Each of two electronics pods on a subsea vehicle needs its forward end closed; that makes 24 closures a year. The pod is an aluminium tube, 160 mm outside, with a 142 mm bore over its first 20 mm. Its end face has four M4 threads at radius 75.5, at 45 degrees to the vertical. The tray inside starts 44 mm from that face.

Outside is sea water at a design pressure of 50 bar; inside is air at 1 bar. A leak ruins the electronics, so we want a second barrier behind the first. The closure carries a 1/2-20 vent plug with a face seal, so the pod can be vented before opening, and a zinc anode, 40 mm across, on an M6 screw. Crews open the pod on deck after months in the sea, with hand tools only.

Two O-rings of 3 mm cord give the two barriers round the rim; the vent has only its plug's face seal. Their grooves are 137 at the root in a 142 bore, so the cord is squeezed from 3 to 2.5, or 17 per cent. They sit on an 18 mm spigot under a 14 mm flange.

The middle is 20 thick. As a plate held at its rim it sees 1.24 x 5 x (71/20)² = 78 MPa. The vent's hole in the centre about doubles that to 156 MPa, still well under the yield of 6061-T6. Inside the spigot a 120 mm recess takes out metal that isn't needed.

The anode's M6 thread is blind, 9.5 deep and 42 off centre, so it opens no path inward. After months the O-rings stick, so two M4 jacking threads on the screw circle push the cap off. It is turned from bar, drilled in a jig and hard anodised, all but the anode's 40 mm seat, which is masked and left bare: the hard coat insulates, and would keep the zinc from protecting the cap.

The model, in build123d:

```python
"""Blank cap."""

import math
from build123d import *

UP = (0, 0, 1)
UNDER = (Align.CENTER, Align.CENTER, Align.MAX)


def at(origin, z=UP, x=None):
    """A place with its z axis, which points out of a hole and along a screw toward its head."""
    return Plane(origin, x_dir=x, z_dir=z).location


def polar(r, angle, *z):
    return (r * math.cos(math.radians(angle)), r * math.sin(math.radians(angle)), *z)


def ring_of(count, r, z, out=UP, first=0):
    return [at(polar(r, first + 360 * k / count, z), out) for k in range(count)]


PITCH = {2.5: 0.45, 3: 0.5, 4: 0.7, 5: 0.8, 6: 1, 8: 1.25, 10: 1.5, 12: 1.75, 16: 2, 20: 2.5}
CLEAR = {2.5: 2.9, 3: 3.4, 4: 4.5, 5: 5.5, 6: 6.6, 8: 9, 10: 11, 20: 21}
PORT_D = 12.7
RING_WIDTH = 2.8
ANODE_DEPTH = 9.5
POD_D = 160
POD_SEAT = 142
POD_FLANGE, POD_SPIGOT, POD_RECESS_D, POD_FLOOR, POD_RING_Z, POD_RING_ROOT = 14, 18, 120, -6, (-5.5, -12), 137
POD_BOLT_R = (POD_D + POD_SEAT) / 4
POD_BOLTS, POD_JACKS = ring_of(4, POD_BOLT_R, POD_FLANGE, first=45), ring_of(2, POD_BOLT_R, POD_FLANGE)
ANODE_BOLT = at((0, -42, POD_FLANGE))


def outline(*corners, plane=Plane.XY):
    """A closed sketch through corners (x, y). A third number rounds that corner or, if negative, chamfers it."""
    area = sum(a[0] * b[1] - a[1] * b[0] for a, b in zip(corners, corners[1:] + corners[:1]))
    with BuildSketch(plane) as s:
        Polygon(*[c[:2] for c in corners[::1 if area > 0 else -1]], align=None)
        for x, y, size in (c for c in corners if len(c) > 2 and c[2]):
            corner = s.vertices().sort_by_distance((x, y))[0]
            fillet(corner, size) if size > 0 else chamfer(corner, -size)
    return s.sketch


def half_section(*corners):
    """The half section of a round piece, as corners (diameter, z)."""
    return outline(*[(c[0] / 2, *c[1:]) for c in corners], plane=Plane.XZ)


def gland(d, root, z, rising=True, width=RING_WIDTH):
    """The corners of an O-ring groove from diameter d to its root, centred on z."""
    a, b = (z - width / 2, z + width / 2)[::1 if rising else -1]
    return (d, a), (root, a), (root, b), (d, b)


def holes(places, d, depth):
    with Locations(*places):
        Cylinder(d / 2, depth, align=UNDER, mode=Mode.SUBTRACT)


def tapped_holes(places, d, depth):
    """Blind threads, with the pilot 2.5 pitches deeper."""
    holes(places, d, depth)
    holes(places, d - PITCH[d], depth + 2.5 * PITCH[d])


def pod_cap_body():
    spigot = POD_SEAT - 0.1
    revolve(half_section(
        (0, POD_FLANGE), (POD_D, POD_FLANGE, -1.5), (POD_D, 0, -0.5), (spigot, 0), *[c for z in POD_RING_Z for c in gland(spigot, POD_RING_ROOT, z, False, 4)],
        (spigot, -POD_SPIGOT, -1), (POD_RECESS_D, -POD_SPIGOT, -1), (POD_RECESS_D, POD_FLOOR, 2), (0, POD_FLOOR)), Axis.Z)
    holes(POD_BOLTS, CLEAR[4], POD_FLANGE)
    holes(POD_JACKS, 4, POD_FLANGE)


with BuildPart() as p:
    pod_cap_body()
    holes([Pos(0, 0, POD_FLANGE)], PORT_D, POD_FLANGE - POD_FLOOR)
    tapped_holes([ANODE_BOLT], 6, ANODE_DEPTH)

result = p.part
```
